- Two to a drone, 50 a year.
- Sits between a landing skid and a crossbar that lies over it at right angles, and keeps the bar from rocking.
- Skid: anodised tube, 10 mm outside. Datum: its axis.
- Crossbar: flat aluminium, 30 mm wide and 5 mm thick.
- An M3 U-bolt goes round the skid from below. Its legs are 13 mm apart, pass through the bar and end 18 mm above the axis; each takes a nut 4 mm high.
- The bar presses down with up to 30 N, plus the U-bolt's pull.
- The crew slackens the nuts and slides the bar along the skid to balance the drone, so the skid must not be scratched.
- Used outdoors.

A flat bar on a round tube touches along one line, rocks, and wears through the anodising. The saddle gives the bar a flat seat and the tube a groove. PA12 slides on the tube without marking it, and at 50 a year sintering needs no mould.

It is 2 mm thick over the tube. Tube, saddle, bar and nut then reach 5 + 2 + 5 + 4 = 16 mm, so the U-bolt's legs stand 2 mm proud of the nuts. The sides come 1.6 mm down round the tube, enough to centre it, yet the saddle still lifts straight off.

The seat is 22 mm across the skid and 24 mm along it, inside the bar's width, with 5 mm corners. Two 3.4 mm holes let the U-bolt's legs through, so the saddle travels with the bar. Tightened to 0.5 N m, each M3 nut pulls with about 0.5 / (0.2 x 0.003) = 830 N. Both nuts and the bar's 30 N press with about 1690 N; spread over about 7 x 24 mm of groove, that is 10 MPa, and sintered PA12 yields only above 40 MPa.

The part in build123d (millimetres):

```python
"""Bar saddle."""

from build123d import *

M3_CLEAR = 3.4
RAIL_D = 10
BAR_W = 30
SADDLE_H = 2
U_BOLT_PITCH = 13

with BuildPart() as saddle:
    with BuildSketch(Plane.XY.offset(RAIL_D / 2 + SADDLE_H)):
        RectangleRounded(U_BOLT_PITCH + 9, BAR_W - 6, 5)
        with GridLocations(U_BOLT_PITCH, 0, 2, 1):
            Circle(M3_CLEAR / 2, mode=Mode.SUBTRACT)
    extrude(amount=-SADDLE_H - 1.6)
    Cylinder(RAIL_D / 2, BAR_W, rotation=(90, 0, 0), mode=Mode.SUBTRACT)

result = saddle.part
```
